This cover shuts the oil room of a robot's shoulder reducer and carries its servo motor. Measure outward from the reducer flange's outer face.

The flange is 434 mm across and 12 mm thick. It has a 300 mm spigot 3 mm high, an O-ring between 359 and 367 mm diameter, and sixteen M12 clearance holes on a 400 mm circle, the first 11.25 degrees from the horizontal. The same screws clamp cover and flange to the frame, against 11,000 N m of peak torque. The motor's face must lie at 26 mm, in line with the reducer. It has a 130 mm spigot, 8 mm long with an O-ring, and four M12 screws on a 215 mm circle, at 45 degrees to the vertical; its corners reach 244 mm. Oil ways end 168 mm from the axis at 94, 156 and 266 degrees, with 90 upward, for M16 × 1.5 fittings. It gets hosed and knocked. We need 500 a year.

The cover has to align a motor, hold oil and pass a heavy clamp load, so I make it a sand casting in ductile iron, machined on both faces. The 300 mm pilot and the 130 mm motor seat are cut in one set-up and ground in line.

The wall under the motor is 20 mm thick, which gives its M12 screws full thread. These four threads run through into the oil room, outside the motor's O-ring, so the screws must be set with thread locker, which seals them. The motor's face is sunk 8 mm into the crown, in a 250 mm recess that clears the corners. At the rim, 15 mm of iron lies under each screw head, in a scallop open to the edge. Sixteen M12 screws of class 12.9 at about 70 kN each give 16 × 70 × 0.12 = 134 kN of friction, where 11,000 N m on a 200 mm radius needs 55. Three raised spots are milled flat and tapped for the oil fittings, the lowest as the drain.

The model, in build123d:

```python
"""Shoulder cover. z runs outward from the frame's face, so the reducer flange's outer face, the brief's datum, is at z = 12; y is up."""

import math
from functools import cache
from types import SimpleNamespace
from typing import NamedTuple
from build123d import *

X, Y, Z = Vector(1, 0, 0), Vector(0, 1, 0), Vector(0, 0, 1)
STOCK = 3  # on the machined faces of castings; the motor's face has 2
LEAD_IN = 0.8  # chamfer at the mouth of a seat
HEAVY = 0.05
DRILL_POINT = 118
PITCH = {4: 0.7, 5: 0.8, 6: 1, 8: 1.25, 10: 1.5, 12: 1.75, 16: 2, 20: 2.5, 24: 3}
CLEARANCE = {4: 4.5, 5: 5.5, 6: 6.6, 8: 9, 10: 11, 12: 13.5, 16: 17.5}
PLUG = 16
PLUG_PITCH = 1.5
PLUG_HEAD = 21


def polar(radius, angle):
    return radius * math.cos(math.radians(angle)), radius * math.sin(math.radians(angle))


def plane(at, way):
    """The plane through a point that faces along way; its x is the piece's x, or y where it faces along x."""
    across = Y if abs(way.X) > 0.7 else X
    return Plane(at, x_dir=across - way * across.dot(way), z_dir=way)


def on(at, way):
    return Location(plane(at, way))


def bolt_circle(centre, way, diameter, count, start=0):
    return [plane(centre, way).from_local_coords(polar(diameter / 2, start + 360 * k / count)) for k in range(count)]


def plan(z):
    return Plane.XY.offset(z)


def chained(corners, at):
    """A face from corners, each a point or the start, middle and end of an arc, joined by straight lines."""
    edges, points = [], [point for corner in corners for point in corner]
    if sum(a.cross(b).Z for a, b in zip(points, points[1:] + points[:1])) < 0:
        corners = [corner[::-1] for corner in corners[::-1]]
    for corner, following in zip(corners, corners[1:] + corners[:1]):
        if len(corner) == 3:
            edges.append(Edge.make_three_point_arc(*corner))
        if (corner[-1] - following[0]).length > 1e-6:
            edges.append(Edge.make_line(corner[-1], following[0]))
    return at * Face(Wire(edges))


def rounded(points, at=Plane.XY):
    """A polygon through (u, v) or (u, v, corner radius)."""
    corners = []
    for k, point in enumerate(points):
        here, radius = Vector(*point[:2]), point[2] if len(point) > 2 else 0
        back, ahead = ((Vector(*points[(k + step) % len(points)][:2]) - here).normalized() for step in (-1, 1))
        half = math.radians(back.get_angle(ahead)) / 2
        leg, middle = radius / math.tan(half), (back + ahead).normalized() * (radius / math.sin(half) - radius)
        corners.append((here + back * leg, here + middle, here + ahead * leg) if radius else (here,))
    return chained(corners, at)


def wrapped(circles, at=Plane.XY):
    """The outline that runs anticlockwise round circles (u, v, radius); a negative radius is a hollow, 0 a corner."""
    headings = []
    for (u0, v0, r0), (u1, v1, r1) in zip(circles, circles[1:] + circles[:1]):
        headings.append(math.degrees(math.atan2(v1 - v0, u1 - u0) - math.asin((r1 - r0) / math.hypot(u1 - u0, v1 - v0))))
    corners = []
    for (u, v, radius), arriving, leaving in zip(circles, headings[-1:] + headings[:-1], headings):
        turn = (leaving - arriving) % 360 - (360 if radius < 0 else 0)
        arc = tuple(Vector(u, v) + Vector(*polar(radius, arriving - 90 + turn * part)) for part in (0, 0.5, 1))
        corners.append(arc if radius else arc[:1])
    return chained(corners, at)


def disc(u, v, radius, at=Plane.XY):
    return at * Face(Wire.make_circle(radius, Plane((u, v, 0))))


def slab(sketch, way, height, far=0, near=0, draft=0):
    """An extrusion with draft, its far and near edges rounded; a negative radius is a chamfer."""
    at = Plane(sketch)
    with BuildPart() as body:
        extrude(at.location.inverse() * sketch, height, taper=draft)
        for radius, end in ((far, -1), (near, 0)):
            if radius:
                (fillet if radius > 0 else chamfer)(body.faces().sort_by(Axis.Z)[end].edges(), abs(radius))
    return at * (body.part.solid() if at.z_dir.dot(way) > 0 else body.part.solid().mirror(Plane.XY))


def spun(points, at=(0, 0, 0), way=Z):
    """A body of revolution about way, through (radius, height) or (radius, height, corner radius)."""
    with BuildPart() as body:
        revolve(on(at, way) * rounded(points, Plane.XZ), Axis(at, way))
    return body.part.solid()


def peg(at, way, diameter, length):
    return Solid.make_cylinder(diameter / 2, length, plane(at, way))


class Seat(NamedTuple):
    """Round recesses below spots, or faced bosses if they have no depth. way points out of the metal."""
    name: str
    spots: list
    way: Vector
    d: float
    depth: float = 0
    fit: bool = False
    above: float = STOCK + 1


class Pad(NamedTuple):
    """A milled flat or pocket floor. With an island, a round journal of (centre, diameter) is left standing."""
    name: str
    face: Face
    way: Vector
    above: float = STOCK + 1
    island: tuple = ()


class Holes(NamedTuple):
    """Drilled d x depth, then tapped (with a pitch) or reamed to size x length."""
    name: str
    spots: list
    way: Vector
    d: float
    depth: float
    size: float = 0
    length: float = 0
    pitch: float = 0


def drilled(name, spots, way, d, depth):
    return Holes(name, spots, way, d, depth)


def tapped(name, spots, way, size, length, pitch=0):
    pitch = pitch or PITCH[size]
    return Holes(name, spots, way, round(size - pitch + 0.01, 1), length + 2 * pitch, size, length, pitch)


def scallop(name, spot, outward, way, radius, reach, above):
    """A recess for a screw's head that opens toward the piece's edge."""
    return Pad(name, wrapped([(0, 0, radius), (reach, 0, radius + reach / 4)], Plane(spot, x_dir=outward, z_dir=way)), way, above)


def cutter(cut):
    """The room that a feature takes out of the piece."""
    if isinstance(cut, Pad):
        room = Solid.extrude(cut.face, cut.way * cut.above)
        return [room.cut(peg(cut.island[0] - cut.way, cut.way, cut.island[1], cut.above + 2)) if cut.island else room]
    r = cut.d / 2
    if isinstance(cut, Seat):
        mouth = [(r, -LEAD_IN), (r + LEAD_IN, 0), (r + LEAD_IN, cut.above)] if cut.fit else [(r, cut.above)]
        shape = [(0, -cut.depth), (r, -cut.depth), *mouth, (0, cut.above)]
    else:
        mouth = [(r, -cut.length), (cut.size / 2, -cut.length), (cut.size / 2, 0.5)] if cut.size else [(r, 0.5)]
        shape = [(0, -cut.depth - r / math.tan(math.radians(DRILL_POINT / 2))), (r, -cut.depth), *mouth, (0, 0.5)]
    return [spun(shape, spot, cut.way) for spot in cut.spots]


def machine(*cuts):
    """Cuts the features from the part being built: faces and seats, then holes."""
    for kinds in ((Seat, Pad), Holes):
        if rooms := [room for cut in cuts if isinstance(cut, kinds) for room in cutter(cut)]:
            add(rooms, mode=Mode.SUBTRACT)


def features(*cuts):
    return {cut.name: cut for cut in cuts}


LARGE = SimpleNamespace(
    name="Large", flats=174, square=180, corners=244, plate=20, spigot=130, bolt_circle=215, bolt=12, tie=6, tie_hole=7, tie_circle=172, tie_length=215, cover_screw=45,
    stator=155, air_gap=92, stack=(52, 152), winding=18, rotor_bore=45, stator_pin=(6, 12), housing_end=212, shield_end=230, end=268, roof=6,
    drive_bearing="6207-2RS", tail_bearing="6205-2RS", seal=(35, 52, 7), drive_z=9, tail_z=208, nose=32, nose_z=-24, shank=18, shank_length=32, pin=6, pin_z=-16,
    brake=120, brake_length=30, brake_bore=30, brake_fit=HEAVY, brake_circle=96, brake_screw=(6, 35), resolver=52, resolver_bore=16, resolver_z=(234, 254), boss=70,
    lead_hole=10, lead_r=67, plug=(24, 44, 24), outlet=34, outlet_z=248, collar=(70, 14), gland_squeeze=1.6, gland_bead=7, cable=16, torque=33, kilowatts=5.5, amps=24, plug_amps=70, brake_torque=60, brake_watts=24,
    grams=dict(stator=9800, rotor=3400, brake=2100, disc=270, hub=80, resolver=190, resolver_rotor=70))


def motor_bolts(m, z):
    return bolt_circle(Z * z, Z, m.bolt_circle, 4, 45)


COVER_R = 217
COVER_CIRCLE = 400
COVER_SCREWS = 16
REDUCER_2_FLANGE = 12
REDUCER_2_PILOT = 300
COVER_RIM, COVER_CROWN, COVER_SEAT, COVER_UNDER, COVER_SCALLOP = 38, 46, 38, 18, 27
COVER_PLUGS = [Vector(*polar(168, a), COVER_CROWN - 2) for a in (94, 156, 266)]


def cover_circle(z):
    return bolt_circle(Z * z, Z, COVER_CIRCLE, COVER_SCREWS, 180 / COVER_SCREWS)


@cache
def cast_shoulder_cover():
    under = REDUCER_2_FLANGE - STOCK
    with BuildPart() as casting:
        revolve(rounded([(LARGE.spigot / 2 - STOCK, COVER_UNDER), (REDUCER_2_PILOT / 2 - STOCK - 1, COVER_UNDER, 3), (REDUCER_2_PILOT / 2 - STOCK, under), (COVER_R + 0.3, under), (COVER_R - 1, COVER_RIM, 7),
                         (150, COVER_CROWN, 100), (129, COVER_CROWN, 3), (127, COVER_SEAT + 2), (LARGE.spigot / 2 - STOCK + 1, COVER_SEAT + 2)], Plane.XZ), Axis.Z)
        add([slab(disc(p.X, p.Y, 19, plan(COVER_RIM - 2)), Z, 11, far=1.5, draft=8) for p in COVER_PLUGS])
    return casting.part


SHOULDER_COVER_CUTS = features(
    Seat("joint face", [Z * REDUCER_2_FLANGE], -Z, 2 * COVER_R + 4), Seat("pilot", [Z * REDUCER_2_FLANGE], -Z, REDUCER_2_PILOT, 4, True),
    Seat("motor seat", [Z * COVER_UNDER], -Z, LARGE.spigot, COVER_SEAT - COVER_UNDER + STOCK, True),
    Seat("motor face", [Z * COVER_SEAT], Z, 250), Seat("motor lead-in", [Z * COVER_SEAT], Z, LARGE.spigot, 2 * LEAD_IN, True),
    Seat("plug seats", COVER_PLUGS, Z, PLUG_HEAD + 3),
    *[scallop(f"scallop {k + 1}", p, Vector(p.X, p.Y).normalized(), Z, 12, 16, COVER_CROWN - COVER_SCALLOP) for k, p in enumerate(cover_circle(COVER_SCALLOP))],
    drilled("screw holes", cover_circle(COVER_SCALLOP), Z, CLEARANCE[12], COVER_SCALLOP - REDUCER_2_FLANGE + 1),
    tapped("motor threads", motor_bolts(LARGE, COVER_SEAT), Z, 12, COVER_SEAT - COVER_UNDER + 4),
    *[tapped(name, spots, Z, PLUG, COVER_CROWN - REDUCER_2_FLANGE + 2, PLUG_PITCH) for name, spots in (("plug threads", COVER_PLUGS[:2]), ("drain thread", COVER_PLUGS[2:]))])

with BuildPart() as part:
    add(cast_shoulder_cover())
    machine(*SHOULDER_COVER_CUTS.values())

result = part.part
```
